This part ends a grounding cable at its clamp. It must carry the whole fault current into an aluminium boss, yet unscrew when the cable is replaced.

- Boss: tapped 5/8-11 UNC right through, 26 mm long, both ends faced. The lower face is 24 mm across.
- Above the boss: a 1.2 mm toothed washer and a 9.5 mm jam nut, tightened to 27 Nm.
- Cable: 67.4 mm² of fine copper rope, 11.9 mm across.
- A spanner must hold the part while the clamp is spun on.
- A shrink sleeve will cover the cable end of it.
- 27 kA for 15 cycles, with no section below the cable's. Outdoors.
- 6,000 needed a year.

I turn it from copper bar and tin it, since bare copper against aluminium corrodes in the wet. The stud is 38.5 long: boss, washer and nut take 36.7.

A shoulder of 20.5 mm seats on the boss's faced underside and gives about 130 mm² of contact. So that it seats fully, the thread stops 5 mm short in a relief of 12.8 mm. That is the slimmest section, and at 129 mm² it is still nearly twice the cable. The nut's 27 Nm pulls about 8.5 kN, or 66 MPa there, against some 200 for half-hard copper.

The barrel is drilled 12.2 to slip over the rope. A hexagonal crimp 32 mm long closes the bore to the equal of 9.2, which packs the strands solid. The hexagon, 17.5 across flats, then serves as the spanner's grip.

The part in CadQuery (millimetres):

```python
"""Stud ferrule."""

from math import cos, radians, tan
import cadquery as cq

STUD_D = 15.875
STUD_L = 38.5
RELIEF_D = 12.8
RELIEF_L = 5
SHOULDER_D, SHOULDER_L, FERRULE_L = 20.5, 15, 50
CRIMP_AF, CRIMP_D, CRIMP_L = 17.5, 19.5, 32
CRIMP_BORE = 9.2


def slope(angle):
    return tan(radians(angle))


def turned(*profile):
    """A round body through (radius, z) points."""
    return cq.Workplane("XZ").polyline(profile).close().revolve(360, (0, 0, 0), (0, 1, 0))


def stud_profile():
    stud, relief = STUD_D / 2, RELIEF_D / 2
    return [(relief, STUD_L), (stud, STUD_L - 1.5), (stud, RELIEF_L), (relief, RELIEF_L), (relief, 0),
            (SHOULDER_D / 2, 0), (SHOULDER_D / 2, -SHOULDER_L)]


def die():
    return cq.Workplane("XY", origin=(0, 0, crimp)).polygon(6, CRIMP_AF / cos(radians(30)))


crimp = CRIMP_L - FERRULE_L
ferrule = die().extrude(-CRIMP_L).union(die().extrude(STUD_L - crimp, taper=-30))
ferrule = ferrule.intersect(
    turned((0, STUD_L), *stud_profile(), (CRIMP_D / 2, crimp), (CRIMP_D / 2, -FERRULE_L), (CRIMP_BORE / 2, -FERRULE_L),
           (CRIMP_BORE / 2, crimp), (0, crimp + CRIMP_BORE / 2 * slope(31))))

result = ferrule
```
